This part carries the control board and the battery inside a caravan mover's extruded body. Positions are from the body's mid-length, and heights from the part's underside.

- The body is 308 mm long. Its side walls are 109 mm apart. On each, two ribs stand 4 mm inward and leave a slot 2.4 mm high between them.
- End caps close the body; their inner faces, 170.7 mm from the middle, can stop the part sliding.
- Control board: 112 × 96 mm, centred 96 mm forward, with fixing holes at 102 × 86 mm. Its power transistors need a heat path.
- Battery: 190 × 72 × 48 mm, slid in from the rear along the part's top.
- Battery plug: body 15.6 × 8.2 mm, two M3 screws 25 mm apart. Its flange sits 24.8 mm forward, centred 26 mm up, facing rearward. Allow 100 N of push.
- Leads must come up past the front edge.
- One per machine, 1,500 a year.

One aluminium sheet can be shelf, heat spreader and plug bracket together. I use 2 mm 5052-H32, which folds without cracking and slides in the 2.4 mm slots. It is laser-cut 108.2 mm wide and 306 mm long.

To stop it sliding, tongues reach 170.3 mm each way, 0.4 mm short of the caps. The rear one is 80 mm wide. At the front there are two, only 12 mm wide, so that leads can pass between and beside them.

The plug's bracket is a 44 mm wide tab folded up from the sheet, with an inside radius of 2 mm. At 100 N its bend sees up to 25 mm of lever: 85 MPa, well under the alloy's yield. The fold leaves a window 50 mm wide, and the 72 mm battery still rests on both sides of it.

Four 4.2 mm holes take pressed-in standoffs for the board.

CAD program (build123d, mm):

```python
"""Tray."""

from build123d import *

SIDES = (-1, 1)  # left, right
CLEAR = {3: 3.4, 4: 4.5, 5: 5.5, 6: 6.6, 8: 9}  # clearance holes
BODY_L, BODY_Y, BODY_WALL = 308, 57, 2.5
GASKET_SHUT = 1.2
FOAM_SHUT = 2
CAP_X = BODY_L / 2 + GASKET_SHUT
CAP_WALL = 2.5
PANEL_X = 18
TRAY_Z = 103.5
TRAY_T = 2
TRAY_R = 2
TRAY_PLAY = 0.2
TRAY_TONGUE, TRAY_FORK, TRAY_FORK_Y = 80, 12, 21.5  # stops against the caps: leads come up between and beside the two at the front
PACK_L = 190
PACK_H = 48
PACK_X, PACK_Z = CAP_X + PANEL_X + FOAM_SHUT, TRAY_Z + TRAY_T + PACK_H / 2  # its outer end, and its middle
XT60 = (15.6, 8.2)
XT60_SCREW = 12.5
XT60_NOSE = 8
XT60_SPARE = 1
TAB_X, TAB_W, TAB_H = PACK_X - PACK_L - XT60_NOSE - XT60_SPARE - 1, 44, 34  # the tray's tab carries the battery's plug
BOARD_X = -96
BOARD_HOLES = (102, 86)
STANDOFF_D = 4.2


def span(x0, x1, y0, y1, mode=Mode.ADD):
    """A rectangle between these edges, in the open sketch."""
    return Polygon((x0, y0), (x1, y0), (x1, y1), (x0, y1), align=None, mode=mode)


BOARD_SCREWS = [(i * BOARD_HOLES[0] / 2, j * BOARD_HOLES[1] / 2) for i in (-1, 1) for j in (-1, 1)]


def tray_plate():
    """With tongues into the caps, and a window where the tab is folded up."""
    half, reach, root = BODY_Y - BODY_WALL - 2 * TRAY_PLAY, CAP_X + PANEL_X - CAP_WALL - 2 * TRAY_PLAY, TAB_X - TRAY_R - TRAY_T
    with BuildSketch() as flat:
        Rectangle(BODY_L - 2, 2 * half)
        span(0, reach, -TRAY_TONGUE / 2, TRAY_TONGUE / 2)
        with Locations(*[(-reach / 2, side * TRAY_FORK_Y) for side in SIDES]):
            Rectangle(reach, TRAY_FORK)
        fillet(flat.vertices(), 3)
        span(root - 2, root + TAB_H + 7, -TAB_W / 2 - 3, TAB_W / 2 + 3, Mode.SUBTRACT)
        span(root - 2, root, -TAB_W / 2, TAB_W / 2)
    return flat.sketch


def plug_cutout():
    with BuildSketch() as cutout:
        Rectangle(XT60[0] + 0.4, XT60[1] + 0.4)
        with Locations((-XT60_SCREW, 0), (XT60_SCREW, 0)):
            Circle(CLEAR[3] / 2)
    return cutout.sketch


plate, cutout, root = tray_plate(), plug_cutout(), TAB_X - TRAY_R - TRAY_T
with BuildPart() as tray:
    extrude(plate, amount=TRAY_T)
    with Locations(*[(BOARD_X + x, y) for x, y in BOARD_SCREWS]):
        Hole(STANDOFF_D / 2)
    with BuildSketch(Plane.XZ):
        with Locations((root, TRAY_R + TRAY_T)):
            Circle(TRAY_R + TRAY_T)
            Circle(TRAY_R, mode=Mode.SUBTRACT)
        span(root, TAB_X, 0, TRAY_R + TRAY_T, Mode.INTERSECT)
        span(TAB_X - TRAY_T, TAB_X, TRAY_R + TRAY_T, TAB_H + TRAY_T)
    extrude(amount=TAB_W / 2, both=True)
    extrude(Plane.YZ.shift_origin((0, 0, PACK_Z - TRAY_Z)).offset(TAB_X) * cutout, amount=-TRAY_T, mode=Mode.SUBTRACT)

result = tray.part
```
